- Links the hip's yaw and roll joints in a 2.4 kg walking robot.
- Datum: roll axis, along y; x toward the robot's middle, z up.
- Yaw servo above: vertical axis at x = 20, horn face at z = 23.8 looking down, four M2 on a 16 circle, centring pilot 7.9. Turns ±45 degrees.
- Round that horn an acetal ring, 30 outside and 22.4 inside, bears down on this part.
- Roll servo: horn face at y = 20.5 with the same four screws. At the back an idler journal of 7.8 diameter starts at y = -19.5 and has its shoulder at -22.4. The case reaches 16 above the axis and swings 10 degrees in, 45 out.
- The leg's flat lead, 1.5 thick, comes down at x = 3, y = 0 and doesn't turn with the yaw.
- Load on one leg: 1.18 N m about the roll axis, 18 N down.
- 60 a year, indoors.

Two horn faces at right angles, with a case swinging between them, ask for a U: a web under the yaw horn and two arms down to the roll axis, 41 mm apart inside. I fold it from laser-cut 1.52 mm 5052-H32.

The web is a full 30 mm disc round the yaw axis, so the whole ring has something to bear on. The lead is 17 mm from that axis and clears the disc. The straight outer edge beside the disc is held to 9.5 mm from the axis. At 45 degrees of yaw the lead's centre is 17 x cos 45° = 12 mm away along that edge's normal, so it still passes.

Each arm slants from its 23 mm eye to the web and is about 15 mm wide at the neck. If the driven arm takes all 1.18 N m, that is 1,180 / (1.52 x 15² / 6) = 21 MPa. Between that arm and the yaw horn the same moment twists the web, which is 20.5 mm wide there: 3 x 1,180 / (20.5 x 1.52²) = 75 MPa in shear. The sheet yields in shear at about 110 MPa, so the web is the weaker place, but it holds.

The screw holes are 2.1 mm, close enough to clock the yoke on its horns. The 8 mm holes take pilot and journal.

The part in CadQuery (millimetres):

```python
"""Hip yoke. Hangs on the yaw horn, over x = ROLL_OUT, and carries the roll axis (y). The whole thrust ring bears on the round of its web."""

import math
import cadquery as cq

SHEET = 1.52  # 5052-H32
BEND = SHEET  # inside radius
M2_FIT = 2.1
SERVO_HALF = 16.0
HORN_FACE = 20.5
HORN_CIRCLE = 16.0
PILOT_D = 8.0
YOKE_OUT = HORN_FACE + SHEET
YOKE_R = 11.5
RING_D = 30.0
ROLL_OUT = 20.0
PELVIS_DECK = 28.3  # underside of the yaw servo's case, above the roll axis
YAW_Z = PELVIS_DECK + SERVO_HALF
YAW_DROP = YAW_Z - HORN_FACE
WEB_IN, WEB_OUT = 11.0, 9.5  # the hip yoke's web from the yaw axis; its outer edge swings clear of the leg's loom


def belt(*circles):
    """The outline, on XZ, of a belt led anticlockwise round circles (u, v, radius)."""
    leaves = [
        math.atan2(vb - va, ub - ua) - math.acos((ra - rb) / math.hypot(ub - ua, vb - va))
        for (ua, va, ra), (ub, vb, rb) in zip(circles, circles[1:] + circles[:1])
    ]
    path = cq.Workplane("XZ")
    for k, (u, v, radius) in enumerate(circles):
        sweep = (leaves[k] - leaves[k - 1]) % math.tau
        angles = [leaves[k - 1] + f * sweep for f in (0, 0.5, 1)]
        start, middle, end = [(u + radius * math.cos(a), v + radius * math.sin(a)) for a in angles]
        path = path.lineTo(*start) if k else path.moveTo(*start)
        path = path.threePointArc(middle, end)
    return path.close()


def block(length, half, top, radius):
    """A block from the yoke's tip up to top, its two long upper edges rounded."""
    return (
        cq.Workplane("XY", origin=(-YOKE_R, 0, -YOKE_R))
        .box(length, 2 * half, top + YOKE_R, centered=(False, True, False))
        .edges("|X and >Z")
        .fillet(radius)
    )


def horn_pattern(plane):
    """Four M2 on a 16 circle round a pilot hole: the bus servo's horn."""
    return plane.circle(PILOT_D / 2).polarArray(HORN_CIRCLE / 2, 45, 360, 4).circle(M2_FIT / 2)


outer, inner = ROLL_OUT - WEB_OUT, ROLL_OUT + WEB_IN

# The sheet U
length = inner + YOKE_R
channel = block(length, YOKE_OUT, YAW_DROP, BEND + SHEET).cut(block(length, HORN_FACE, YAW_DROP - SHEET, BEND))

# The side outline of the arms and the web
arm = belt((0, 0, YOKE_R), (inner - 3, YAW_DROP - 5, 3), (outer + 2, YAW_DROP - 7, 2)).extrude(YOKE_OUT, both=True)
arm = arm.union(
    cq.Workplane("XY", origin=(outer, 0, YAW_DROP - 5)).box(inner - outer, 2 * YOKE_OUT, 5, centered=(False, True, False))
)
arm = arm.union(
    cq.Workplane("XZ")
    .polyline([(outer, YAW_DROP - 4), (outer, YAW_DROP - 10), (ROLL_OUT, YAW_DROP - 4)])
    .close()
    .extrude(YOKE_OUT, both=True)
)

web_top = cq.Workplane("XY", origin=(ROLL_OUT, 0, YAW_DROP))
yoke = (
    channel.intersect(arm)
    .union(web_top.circle(RING_D / 2).extrude(-SHEET))
    .cut(horn_pattern(cq.Workplane("XZ")).extrude(YOKE_OUT, both=True))
    .cut(horn_pattern(cq.Workplane("XY", origin=(ROLL_OUT, 0, YAW_DROP))).extrude(-SHEET))
)

result = yoke
```
